Water leaves the debris basket of a pool cleaning robot partly through its lid, and this filter must hold back sand of 0.2 mm there. The lid's flat underside has eight windows in a field 229.5 mm wide; from the lid's middle the field reaches 46.8 mm to the front and 43.8 mm to the rear. Screw heads, 6.6 mm across, bear on the lid at x ±54 mm, 8 mm behind the middle. The basket's walls and the lid's lips leave a flat of 239 x 97 mm. The flow presses the filter against the lid with up to 0.02 bar. It will be fused to the plastic, rinsed often, and live in chlorinated water; the yearly number is 20,000.

Woven polyester with 180 micron openings stops 0.2 mm sand, stands chlorine and rinses clean. At 0.3 mm it is thin enough for melted plastic to grip through it.

I cover all eight windows with one piece, 236 x 94 mm. Eight small ones would mean eight to place by hand, and more edges to come loose. The piece laps the field by about 3 mm at the ends and 1.7 mm in front and behind, and the bars between the windows hold it as well. It still ends inside the basket's walls, so the rim closes on plastic and not on cloth.

Because the flow pushes the mesh onto the lid, the bars carry it and the fused seam isn't peeled.

Two 9 mm holes let the screw heads bear on solid plastic. The corners are rounded by 2 mm. A steel-rule die cuts outline and holes in one stroke.

The part in CadQuery (millimetres):

```python
"""Top mesh."""

import cadquery as cq

HANDLE_X = 54
HANDLE_Y = 8
WINDOW_XS, LID_WINDOW_YS = ((3, 47), (61, 115)), ((-47, -1), (17, 44))
MESH_T, MESH_LAP, MESH_CORNER, MESH_HOLE = 0.3, 3, 2, 9


def mirrored(places):
    """Places on the right, and those that answer them on the left."""
    return [*places, *((-p[0], *p[1:]) for p in places if p[0])]


def mesh_span(spans):
    """Left, right, foot and top of a mesh that laps over the edges of these windows."""
    xs, zs = [v for x, _ in spans for v in x], [v for _, z in spans for v in z]
    return min(xs) - MESH_LAP, max(xs) + MESH_LAP, min(zs) - MESH_LAP, max(zs) + MESH_LAP


def top_windows():
    return [((-WINDOW_XS[1][1], WINDOW_XS[1][1]), (LID_WINDOW_YS[0][0] + 1.5, LID_WINDOW_YS[1][1] - 1.5))]


spans = top_windows()
holes = mirrored([(HANDLE_X, HANDLE_Y)])
x0, x1, y0, y1 = mesh_span(spans)

result = (
    cq.Workplane("XY")
    .center((x0 + x1) / 2, (y0 + y1) / 2)
    .rect(x1 - x0, y1 - y0)
    .extrude(MESH_T)
    .edges("|Z")
    .fillet(MESH_CORNER)
    .faces(">Z")
    .workplane(origin=(0, 0, 0))
    .pushPoints(holes)
    .hole(MESH_HOLE)
)
```
